Under the toes and heels of a walking toy, small rollers catch it when it tips, so that the foot doesn't drag. Each sits in a cross-shaped opening in the foot's underside. The long slot is 2.2 mm wide and 9 mm long; the one across it is 2.25 mm wide and 6.9 mm long, and holds the axis 4.6 mm above the table. Two barbs, 5.6 mm apart, narrow the cross slot from below and should keep the roller in after a child has pushed it home. While the robot stands level, its weight must stay on a driven wheel between toe and heel. At worst one roller carries the whole robot, 0.74 N. Four in each kit make 800,000 a year.

With 800,000 a year, a wheel on a separate steel pin would mean two pieces and a press operation each. Wheel and axle are therefore one ABS moulding, parted round the tread.

The diameter is 8.4 mm. With the axis at 4.6 mm, that leaves 0.4 mm to the table. While the robot stands level, the axle drops through half its play onto the barbs, 0.125 mm, and 0.275 mm remains, so the driven wheel keeps the weight until the robot tips. It also leaves 0.3 mm at each end of the slot. The tread is 1.8 mm wide, with 0.2 mm of room on either side, and its edges are rounded by 0.5 mm so that they don't catch when the foot slips sideways.

The axle is 2 mm thick, for 0.25 mm of play, and 6.6 mm long. It passes the barbs with 0.5 mm of overlap at each end and then turns freely above them. Small chamfers on its ends help it past.

CAD program (FreeCAD, mm):

```python
"""Roller, about its middle. The axle runs along z here, and lies level in the foot."""

import FreeCAD as App
import Part
from FreeCAD import Vector

LEAD = 0.3  # the axle's ends are chamfered by half of this
ROLLER_D, ROLLER_W, ROLLER_PIN_D, ROLLER_L = 8.4, 1.8, 2, 6.6


def disc(d, width):
    return Part.makeCylinder(d / 2, width, Vector(0, 0, -width / 2))


part = disc(ROLLER_D, ROLLER_W)
part = part.makeFillet(0.5, [e for e in part.Edges if isinstance(e.Curve, Part.Circle)])
part = part.fuse(disc(ROLLER_PIN_D, ROLLER_L)).removeSplitter()
part = part.makeChamfer(LEAD / 2, [e for e in part.Edges if abs(e.CenterOfMass.z) > ROLLER_L / 2 - 0.01])

result = part
Part.show(result)
```
